A round strut, 25 mm in diameter, passes through the wall of a drone's electronics housing, and rain and dust mustn't follow it in. We need a seal for that opening.

The strut slopes down and outward at 36° to the horizontal, and the wall is upright. Just there the strut's end narrows inward from 25 to 20 mm, so its section is about 28 mm high, and 20 wide at the body's inner face but nearly 25 at the head's outer face. The opening is 30 mm wide and 36 high with round ends. Most of it is a notch in the body shell, open at the top. The head shell comes down over the body's edge and closes the last 9 mm with a notch of its own. From the body's inner face to the head's outer face is 6 mm, of which the body's wall takes 2 and the head's 3. The strut's axis crosses the middle of the opening 1.5 mm inside the head's outer face.

The strut is fitted before the head, and its end can still be reached then. It moves very little. IP54, -20 to +50 °C, 150 a year.

Because the opening closes from above and below, the seal can be a plain flat ring that the two shells squeeze between them. Closed-cell EPDM foam follows the uneven gap with little force and doesn't soak up water.

I make it 6 mm thick, to reach across both shells. Outside it is 33 x 39 mm, 1.5 mm larger all round than the opening. The hole is 16 x 22 mm, 6 mm less each way than the strut's slanted section midway through the wall, so the ring is stretched over the strut's end and glued in place.

That leaves 8.5 mm of free foam all round. On the strut the ring is stretched by about a fifth on average, which narrows the foam to 7.8 mm at worst. As the strut slopes and narrows, the gap is 4 to 5.6 mm round the lower part of the body's notch, up to 6.4 mm at its sides just under the head's edge, and 4.4 to 6.6 mm at the top of the head's notch. So the foam is squeezed everywhere, by 1.2 mm where the gap is widest and by about half where it is narrowest. A hole of 22 x 28 mm, as large as the strut's section, would leave only 5.5 mm of foam. That would be hardly squeezed in places, and would end 0.9 mm short under the head's edge and 1.1 mm short at the head's outer face, so rain could get in.

Both outlines are slots with round ends, to match strut and notches. The ring has no slit that could leak. It is cut by laser from sheet, which needs no die for 150 a year.

The model, in CadQuery:

```python
"""Stay seal. Closed-cell EPDM foam, at its free size: it is stretched over the stay's end and glued to it, and squeezed between the notches of body and head"""

import cadquery as cq

STAY_WAY, STAY_SEAL_T, STAY_SEAL_GRIP, STAY_SEAL_HOLE = (30, 36), 6, 1.5, (16, 22)  # the hole is 6 less each way than the stay's section

result = (
    cq.Workplane("XY")
    .slot2D(STAY_WAY[1] + 2 * STAY_SEAL_GRIP, STAY_WAY[0] + 2 * STAY_SEAL_GRIP, 90)
    .slot2D(STAY_SEAL_HOLE[1], STAY_SEAL_HOLE[0], 90)
    .extrude(STAY_SEAL_T)
)
```
